This sprocket drives one lift chain of a stacker crane. The chain is ISO 606 20B-2: pitch 31.75 mm, rollers 19.05 mm, rows 36.4 mm apart, 19.56 mm between inner plates, and plates 26.4 mm high. Its two strands run 193 mm apart.

The shaft is 70 mm with a 20 × 12 × 70 mm round-ended key, sunk 7.5 mm. Measure along the shaft from the chain's middle. The key's middle is 21 mm toward the crane's centre, and a bearing support starts at 90 mm on that side. On the other side a plate stands at 108 mm.

The strand pulls 13.6 kN in normal lifting, and up to 24.9 kN while the hoist stands braked. The chain should float sideways a little. The sprocket must not creep along the shaft. Make 24 a year.

Strands 193 mm apart call for 19 teeth: 31.75 / sin(180° / 19) = 192.9 mm. The teeth are 18.2 mm wide, so the chain floats by 1.4 mm. If their sides ran square to the tip, a link plate that comes in more than 0.7 mm off line would land on a tooth's corner and could climb it. So before the teeth are milled, both sides of each row are turned back by 4 mm at the tip, on a 32 mm radius, which leads in a plate up to 4.7 mm off line. That leaves the rollers' seats at full width, but for 0.14 mm a side at their ends. Between the rows the body is 156 mm across, which clears the link plates by about 4 mm, with 2 mm fillets at the teeth's roots.

C45 suits this: it turns well, and the teeth can be induction hardened after milling. They are milled in line with the keyway, and the bore is ground.

A hub 110 mm across reaches 70 mm from the chain's middle and stops 20 mm short of the support. It gives the whole key a seat. That seat is the hardest-worked place. The braked load puts 2.4 kN m / 35 mm = 69 kN on a flank of 50 × 4.5 mm, about 305 MPa; lifting gives 167.

An M10 set screw opposite the key holds the sprocket in place.

The model, in CadQuery:

```python
"""Foot sprocket."""

import math
import cadquery as cq

KEY = {40: (12, 8, 5), 70: (20, 12, 7.5)}  # DIN 6885 by shaft: width, height, depth in the shaft

# ISO 606 20B-2
PITCH, ROLLER, TOOTH, ROWS, TEETH, TIP = 31.75, 19.05, 18.2, (-18.2, 18.2), 19, 209
HOIST_D = 70
SPROCKET_HUB, SPROCKET_SET_Z = (110, 70), 52  # diameter and reach of the hub; place of its set screw

SHROUD_D, SHROUD_R, HUB_R, TEETH_HALF = 156, 2, 0.8, ROWS[1] + TOOTH / 2
TOOTH_RELIEF, TOOTH_ARC = 4, 32  # each side of a row is turned back by this much at the tip, on this radius, to lead the link plates in


def tooth_gap():
    """One gap of a sprocket, on +x, through both rows."""
    r, seat = PITCH / 2 / math.sin(math.pi / TEETH), ROLLER * 0.51
    end_x = r - seat * math.cos(math.radians(60))
    end_y = seat * math.sin(math.radians(60))
    flank = 1.6 * (TIP / 2 - end_x)
    out_x = end_x + flank * math.cos(math.radians(30))
    out_y = end_y + flank * math.sin(math.radians(30))
    return (
        cq.Workplane("XY", origin=(0, 0, -TEETH_HALF - 1))
        .moveTo(end_x, end_y)
        .threePointArc((r - seat, 0), (end_x, -end_y))
        .lineTo(out_x, -out_y)
        .lineTo(out_x, out_y)
        .close()
        .extrude(2 * TEETH_HALF + 2)
    )


def tooth_row(middle):
    """A row before its teeth are milled."""
    end = TIP / 2
    start = end - math.sqrt(TOOTH_ARC ** 2 - (TOOTH_ARC - TOOTH_RELIEF) ** 2)

    def half(radius):
        return TOOTH / 2 - TOOTH_ARC + math.sqrt(TOOTH_ARC ** 2 - (radius - start) ** 2)

    low, high = [
        [(radius, middle + s * half(radius)) for radius in (start, (start + end) / 2, end)]
        for s in (-1, 1)
    ]
    return (
        cq.Workplane("XZ")
        .moveTo(0, low[0][1])
        .lineTo(*low[0])
        .threePointArc(low[1], low[2])
        .lineTo(*high[2])
        .threePointArc(high[1], high[0])
        .lineTo(0, high[0][1])
        .close()
        .revolve(360, (0, 0, 0), (0, 1, 0))
    )


def circles(body, d, z_max):
    """The circular edges of this diameter up to a height."""
    return body.edges("%CIRCLE").filter(
        lambda e: abs(2 * e.radius() - d) < 0.01 and e.Center().z < z_max
    )


def lift_teeth():
    """The blank is turned, and then the teeth are milled through both rows."""
    shroud_half = ROWS[1] - TOOTH / 2
    blank = cq.Workplane("XY").circle(SHROUD_D / 2).extrude(shroud_half, both=True)
    for middle in ROWS:
        blank = blank.union(tooth_row(middle))
    blank = circles(blank, SHROUD_D, TEETH_HALF).fillet(SHROUD_R)
    gap = tooth_gap()
    for i in range(TEETH):
        blank = blank.cut(gap.rotate((0, 0, 0), (0, 0, 1), i * 360 / TEETH))
    return blank.rotate((0, 0, 0), (0, 0, 1), 180 / TEETH)  # a tooth on +x


def hub_keyway(bore, z0, z1):
    """DIN 6885, looking along +x."""
    wide, high, deep = KEY[bore]
    reach = bore / 2 - deep + high + 0.4
    return (
        cq.Workplane("XY", origin=(reach / 2, 0, z0))
        .rect(reach, wide)
        .extrude(z1 - z0)
        .edges("|Z")
        .fillet(0.5)
    )


d, reach = SPROCKET_HUB
hub = cq.Workplane("XY").circle(d / 2).extrude(reach).faces(">Z").edges().chamfer(1)
sprocket = lift_teeth().union(hub)
sprocket = circles(sprocket, d, TEETH_HALF + 1).fillet(HUB_R)

r = HOIST_D / 2
bore = (
    cq.Workplane("XZ")
    .polyline([
        (0, -TEETH_HALF),
        (r + 1, -TEETH_HALF),
        (r, 1 - TEETH_HALF),
        (r, reach - 1),
        (r + 1, reach),
        (0, reach),
    ])
    .close()
    .revolve(360, (0, 0, 0), (0, 1, 0))
)
set_screw = cq.Workplane("YZ", origin=(-d / 2, 0, SPROCKET_SET_Z)).circle(10 / 2).extrude(d / 2)

result = sprocket.cut(bore).cut(hub_keyway(HOIST_D, -TEETH_HALF, reach)).cut(set_screw)
```
